- Carries one side of a 50 litre tank on the leg of a spraying drone. Lengths are from the part's middle, along the leg.
- The tank's plastic floor is flat for 197 mm each way. To one side of the centre line it turns down after 29 mm.
- Two tank feet, 48 x 30 mm, stand 14.5 mm down from the floor at ±168 mm. Each ends in an M6 thread that is pulled down from below.
- The leg is a 28 mm tube, straight from -41 to +73 mm and bent down beyond. Its top is 16 mm under the tank's floor, and its M6 bolts come up at -29 and +61 mm; their ends and nuts need room.
- Load: 550 N, spread along the floor, at full thrust.
- Spray chemicals and wash water.
- 20,000 a year.

The floor needs wide support, while feet and nuts need room beneath it. A hat section, open at the top, does both, and as an extrusion it needs only sawing and drilling.

It is 16 mm high, the gap between leg and floor. The 2 mm bottom lies on the leg. The designer of the feet is asked to shorten them from 14.5 to 14 mm, or they would hold the floor 0.5 mm off the lips. At 14 mm they reach exactly down to the bottom, so their threads clamp metal on metal. Between the walls there are 33 mm for the 30 mm feet. Two lips carry the floor and make the part 56 mm wide, 1 mm short of where the floor turns down.

At 390 mm it supports nearly the whole flat. The longer overhang is 166 mm: 1.41 N/mm x 166² / 2 = 19 N m. Less the bolt hole, the section has about 550 mm³, so 35 MPa, low for 6063-T6. Four 6.6 mm holes take the bolts, and anodising resists the spray.

The load across its width sets the bottom's thickness. The round leg carries it along one line, 114 mm long, whose middle is 16 mm from the load's: 550 / 114 x (1 + 6 x 16 / 114) = 8.9 N/mm at the bend by the longer overhang. Half comes down each wall, 16.5 mm from that line, and would bend a bottom as thin as the walls, 1.5 mm, to about 195 MPa; 6063-T6 may yield at 170. At 2 mm it is 110 MPa.

The model, in build123d:

```python
"""Tank bearer. Bolted along a leg's arch; the tank lies on its two lips."""

from build123d import *

M6_CLEAR = 6.6
LEG_X = -15
LEG_D = 28
ARCH_Z = 175
TANK_LEDGE_Z = 205
SADDLE_BOLT_X = 45
BEARER_X, BEARER_L, BEARER_W, BEARER_LIP, BEARER_T = -31, 390, 36, 10, 1.5  # a hat section under each side of the tank, from wall to wall
BEARER_BOTTOM_T = 2  # thicker than the walls, whose load bends it across the round leg
FOOT_X = 168
HANGING = (Align.CENTER, Align.CENTER, Align.MAX)


def both_sides(half):
    """A closed outline from its half on the side of +Y."""
    return [*half, *((x, -y) for x, y in reversed(half) if y)]


def outline(points, plane=Plane.XY, radius=0):
    """A polygon, with rounded corners if a radius is given."""
    points = list(points)
    turn = sum(a[0] * b[1] - b[0] * a[1] for a, b in zip(points, points[1:] + points[:1]))
    with BuildSketch(plane) as sketch:
        Polygon(*(points if turn > 0 else points[::-1]), align=None)
        if radius:
            fillet(sketch.vertices(), radius)
    return sketch.sketch


def holes(places, d, plane=Plane.XY, depth=None):
    """Holes square to the plane: right through, or down from it by a depth."""
    with Locations(plane), Locations(*places):
        Cylinder(d / 2, depth or 2000, align=HANGING if depth else Align.CENTER, mode=Mode.SUBTRACT)


BEARER_H = TANK_LEDGE_Z - ARCH_Z - LEG_D / 2
BEARER_SECTION = [(y, z) for z, y in both_sides([(0, BEARER_W / 2), (BEARER_H - BEARER_T, BEARER_W / 2), (BEARER_H - BEARER_T, BEARER_W / 2 + BEARER_LIP), (BEARER_H, BEARER_W / 2 + BEARER_LIP),
                                                 (BEARER_H, BEARER_W / 2 - BEARER_T), (BEARER_BOTTOM_T, BEARER_W / 2 - BEARER_T)])]
BEARER_HOLES = [(x, 0) for s in (1, -1) for x in (s * FOOT_X, LEG_X - BEARER_X + s * SADDLE_BOLT_X)]

with BuildPart() as part:
    extrude(outline(BEARER_SECTION, Plane.YZ), BEARER_L / 2, both=True)
    holes(BEARER_HOLES, M6_CLEAR)

result = part.part
```
